Close the top of an air shower's left cabinet, 325 x 1250 mm, with a hollow cap for cables. Measure from its middle: x toward the outside, y toward the entry, heights from the cabinet's top.

- M6 bolts come up from the cabinet at x -128 and 146.5, y ±280 and ±490. Cables rise between them.
- The passage's roof, 85 high, stands against the inner side. Its M6 bolts enter at y ±190 and ±380, height 42.5; its cable grommets, with barbs of 26.2, at y ±480.
- Two M12 eye bolts at x 0, y ±280 lift the cabinet, through channels 308 x 60 under the top.
- A mains inlet sits on top at x 40, y -480: body 46, four M4 screws at ±30.

Lifting half of a 600 kg booth puts 1470 N on each eye. The cap is wiped with detergent or alcohol, and may shed nothing into the clean room. 300 a year.

The cap is cover, cable space and lifting point in one, so I fold it as a deep pan from a single sheet of 3 mm stainless 304. Laser and press brake need no tools of its own at 300 a year, and bare steel has no paint to shed.

It is 85 high, level with the passage's roof. Both long walls turn inward at the bottom in lips of 48. They carry the clinch nuts for the eight bolts from below; the inner row lies 34.5 from the wall, which leaves 13.5 of lip beyond it. Between the lips 229 stays open for cables and for a hand.

In a lift, 2 x 1470 N goes through the channels, the top and the walls into eight bolts, 368 N each if shared evenly. The inner row pulls 31.5 from the wall's inner face. Over a strip of about 77 that is 11,600 Nmm on 115.5 mm³, or 100 MPa, about half the 210 at which 304 yields. In 1.5 mm sheet the arm would be 33 and the same strip would have 28.9 mm³: at 420 MPa, twice the yield, the lips would bend for good. The bend and the wall above it gain as much from the 3 mm, which makes the cap 18 kg instead of 9. The right cabinet is lifted alike, so I ask its cap's designer for the same sheet. The bends are 6 round outside, where 1.5 mm sheet would have 4.5, and I ask the roof sealant's designer to fill the grooves beside them to that size. How far the lips bend is to be tested.

Eye bolts get 14 holes. The cable ways are 35, so the grommets' barbs have 4.4 all round. The inlet's 46 body gets a 50 hole, with four 5.4 holes for M4 clinch nuts.

The part in CadQuery (millimetres):

```python
"""Left roof cap."""

import cadquery as cq

DEPTH = 1250
CAB_W = 325
ROOF_H = 85
T, BEND_R = 3, 3  # sheet and inside bend radius; lips of 1.5 would bend for good in a lift
PANEL_T = 1.5  # sheet of the cabinet's wall panels
SEAM = 0.2  # fit-up gap of welded corners
CLINCH = {4: (5.4, 7.9, 2), 5: (6.4, 8.7, 2), 6: (8.7, 11, 4)}  # hole, body, height
SIDE = CAB_W / 2
PANEL_X = -SIDE + 15
GASKET_SET = 2
WALL_X = PANEL_X + PANEL_T + GASKET_SET
SHELL_BOLTS = [(x, y) for x in (WALL_X + 16, SIDE - 16) for y in (-490, -280, 280, 490)]
TIE_Y = (-380, -190, 190, 380)  # bolts between the three parts of base and roof
BEAM_HOLE = 14
LIFTING_POINTS = [(0, -280), (0, 280)]  # two M12 eye bolts lift a cabinet
CAP_LIP = 48
WAY_Y = 480
WAY_HOLE = 25
MAINS_INLET_AT = (40, -480)
MAINS_INLET_HOLE = 50
MAINS_INLET_SCREWS = [(i * 30, j * 30) for i in (-1, 1) for j in (-1, 1)]
STANDING = (True, True, False)


def pan(width, depth, height, lip, t=T, r=BEND_R):
    """A folded pan with closed corners, its floor on top. The lips turn inward from the two walls along y."""
    bend = r + t

    # floor and the two end walls
    run = width - 2 * bend
    ends = cq.Workplane("XY").box(run, depth, height, centered=STANDING).edges(">Z and |X").fillet(bend)
    ends = ends.cut(
        cq.Workplane("XY")
        .box(run, depth - 2 * t, height - t, centered=STANDING)
        .edges(">Z and |X")
        .fillet(r)
    )

    # floor, the two side walls and their lips
    run = depth - 2 * bend
    sides = cq.Workplane("XY").box(width, run, height, centered=STANDING).edges("|Y").fillet(bend)
    sides = sides.cut(
        cq.Workplane("XY", origin=(0, 0, t))
        .box(width - 2 * t, run, height - 2 * t, centered=STANDING)
        .edges("|Y")
        .fillet(r)
    )
    sides = sides.cut(cq.Workplane("XY").box(width - 2 * lip, run, 2 * t, centered=STANDING))

    # walls carried on to the corners
    side_corners = (
        cq.Workplane("XY", origin=(0, 0, bend))
        .pushPoints([(s * (width - t) / 2, 0) for s in (-1, 1)])
        .rect(t, depth - 2 * (t + SEAM))
        .extrude(height - 2 * bend)
    )
    end_corners = (
        cq.Workplane("XY")
        .pushPoints([(0, s * (depth - t) / 2) for s in (-1, 1)])
        .rect(width, t)
        .extrude(height - bend)
    )
    return ends.union(sides).union(side_corners).union(end_corners)


def drill(plane, origin, points, d):
    """Hole tools through one sheet."""
    return cq.Workplane(plane, origin=origin).pushPoints(points).circle(d / 2).extrude(T)


def make_right_roof_cap():
    side = (-SIDE, 0, ROOF_H / 2)
    return (
        pan(CAB_W, DEPTH, ROOF_H, CAP_LIP)
        .cut(drill("XY", (0, 0, 0), SHELL_BOLTS, CLINCH[6][0]))
        .cut(drill("YZ", side, [(y, 0) for y in TIE_Y], CLINCH[6][0]))
        .cut(drill("YZ", side, [(s * WAY_Y, 0) for s in (-1, 1)], WAY_HOLE + 10))
        .cut(drill("XY", (0, 0, ROOF_H - T), LIFTING_POINTS, BEAM_HOLE))
    )


x, y = MAINS_INLET_AT
inlet = (x, y, ROOF_H - T)
result = (
    make_right_roof_cap()
    .cut(drill("XY", inlet, [(0, 0)], MAINS_INLET_HOLE))
    .cut(drill("XY", inlet, MAINS_INLET_SCREWS, CLINCH[4][0]))
)
```
